A long sheet cover keeps glue off the table guides of a dispensing robot. One block at each end ties it to the deck, and the cover must come off for cleaning while the block stays put.

- Deck: M4 threads 20 mm either side of the centreline, 5 mm inside the cover's end wall. Screws should enter them about 4 mm.
- Cover: top 26.5 mm above the deck, 1.2 mm sheet, 3 mm inside bend radius, 97.6 mm wide inside.
- Its end wall has 4.5 mm holes at ±38 mm, 8.5 mm above the deck, for M4 screws 8 mm long.
- Load: the cover's weight and an occasional hand on it.
- 400 a year.

The block needs threads facing the end wall and screws going down into the deck, so a small milled bar of 6061 does both jobs. It is 90 mm wide and 10 mm thick.

Its height is 26.5 - 1.2 - 3 = 22.3 mm. That stops below the cover's inside bend radius, so the block lies flat against the end wall. The 90 mm width keeps it clear of the side walls.

Counterbores from the top leave 12 mm of metal under the heads, so M4 x 16 screws enter the deck's threads by 4 mm. An 8 mm counterbore in a 10 mm block leaves walls of 1 mm, which carry no load. The two M4 threads for the cover's screws run right through, and the screws engage nearly 7 mm. It is cut lying flat, then stood up for the counterbores.

The model, in CadQuery:

```python
"""End block."""

import cadquery as cq

BOTH = (-1, 1)
THIN = 1.21
CLEAR = {3: 3.4, 4: 4.5, 6: 6.6}
SPOT_FACE = {3: (6.5, 3.2), 4: (8, 4.4), 6: (10.5, 6.5)}
Y_COVER_H = 26.5
Y_COVER_R = 3
END_BLOCK, END_BLOCK_SCREWS = (90, 10), 20
KNOB_X, KNOB_H = 38, 8.5


height = Y_COVER_H - THIN - Y_COVER_R
end = (
    cq.Workplane("XY")
    .box(*END_BLOCK, height, centered=(True, True, False))
    .faces(">Z")
    .workplane(origin=(0, 0, 0))
    .pushPoints([(s * END_BLOCK_SCREWS, 0) for s in BOTH])
    .cboreHole(CLEAR[4], SPOT_FACE[4][0], height - 12)
    .faces("<Y")
    .workplane(origin=(0, 0, 0))
    .pushPoints([(s * KNOB_X, KNOB_H) for s in BOTH])
    .hole(4)
)

result = end
```
